- A window for a line laser sensor at each front corner of a floor robot; it keeps splashes and fingers out.
- Datum: the vertical axis of the body's rounded corner, at the middle height of the opening.
- The front panel's inner face has a 77 mm radius about that axis. The pane fits against this face.
- Opening: 48 mm high. On that face it runs from about 3 to 44 degrees, measured from straight ahead toward the side. The other corner is its mirror image.
- Sensor: two 8 mm lenses, one above the other 11 mm apart, 70 mm from the axis and looking outward at 25 degrees.
- Knocks from shelves and trolleys, cleaning agents, IP33.
- Two per robot, 2,400 a year.

The pane follows the panel's 77 mm inner radius, so its whole margin can be bonded. A flat sheet would touch only along lines. At 2 mm thick its inner face is at 75 mm, about 5 mm clear of the lenses.

It spans 44 degrees and is 55 mm high with 6 mm corners. Centred at 23 degrees, it overlaps the opening by about 3.4 mm above and below. At the outer end the overlap is only about 1 mm, so the bond relies on the top and bottom.

Polycarbonate stands knocks better than acrylic. The curve calls for injection moulding, with 0.6 degrees of draft on the edges. The dark dye must pass the laser's wavelength, which the supplier has to confirm.

The shape is symmetric about its middle, so one mould serves both corners.

CAD program (build123d, mm):

```python
"""Corner pane. About the axis of the body's corner, symmetric about +x."""

import math
from build123d import *

CUT, KEEP = Mode.SUBTRACT, Mode.INTERSECT
CORNER = 80
WALL = 3
PANE_Z = (118, 165)


def side(x):
    """Sketch plane with y to the right and z up; positive depths run along +x."""
    return Plane.YZ.offset(x)


def poly(*points):
    """A closed outline; a third number rounds that corner."""
    if sum(a[0] * b[1] - a[1] * b[0] for a, b in zip(points, points[1:] + points[:1])) < 0:
        points = points[::-1]
    corners = []
    for i, p in enumerate(points):
        a, b, c = (Vector(q[0], q[1]) for q in (points[i - 1], p, points[(i + 1) % len(points)]))
        if len(p) > 2 and p[2]:
            u, w = (a - b).normalized(), (c - b).normalized()
            half = math.radians(u.get_angle(w)) / 2
            run = p[2] / math.tan(half)
            corners.append((b + u * run, b + (u + w).normalized() * (p[2] / math.sin(half) - p[2]), b + w * run))
        else:
            corners.append((b,))
    edges = []
    for here, following in zip(corners, corners[1:] + corners[:1]):
        if len(here) == 3:
            edges.append(Edge.make_three_point_arc(*here))
        if (following[0] - here[-1]).length > 1e-6:
            edges.append(Edge.make_line(here[-1], following[0]))
    return Face(Wire(edges))


def rect(u0, u1, v0, v1, r=0, grow=0):
    (u0, u1), (v0, v1) = sorted((u0, u1)), sorted((v0, v1))
    return poly(*((u, v, r + grow if r else 0) for u, v in ((u0 - grow, v0 - grow), (u1 + grow, v0 - grow), (u1 + grow, v1 + grow), (u0 - grow, v1 + grow))))


def centred(size, u=0, v=0, r=0, grow=0):
    return rect(u - size[0] / 2, u + size[0] / 2, v - size[1] / 2, v + size[1] / 2, r, grow)


def polar(r, angle, u=0, v=0):
    return u + r * math.cos(math.radians(angle)), v + r * math.sin(math.radians(angle))


def prism(sketch, plane, depth, draft=0, mode=Mode.ADD):
    """Extrudes one or several outlines from a plane; with draft they narrow as they go."""
    faces = sketch if isinstance(sketch, list) else [sketch]
    if not draft:
        return extrude([plane.location * f for f in faces], amount=depth, dir=plane.z_dir, mode=mode)
    solids = [Solid.extrude_taper(f, (0, 0, abs(depth)), draft) for f in faces]
    return add([plane.location * (s if depth > 0 else s.mirror(Plane.XY)) for s in solids], mode=mode)


radius, half = CORNER - WALL, 22
with BuildPart() as pane:
    with BuildSketch():
        Circle(radius)
        Circle(radius - 2, mode=CUT)
    extrude(amount=PANE_Z[1] - PANE_Z[0], both=True)
    prism(centred((2 * polar(radius, half)[1], PANE_Z[1] - PANE_Z[0] + 8), r=6), side(radius - 10), 10, 0.6, KEEP)

result = pane.part
```
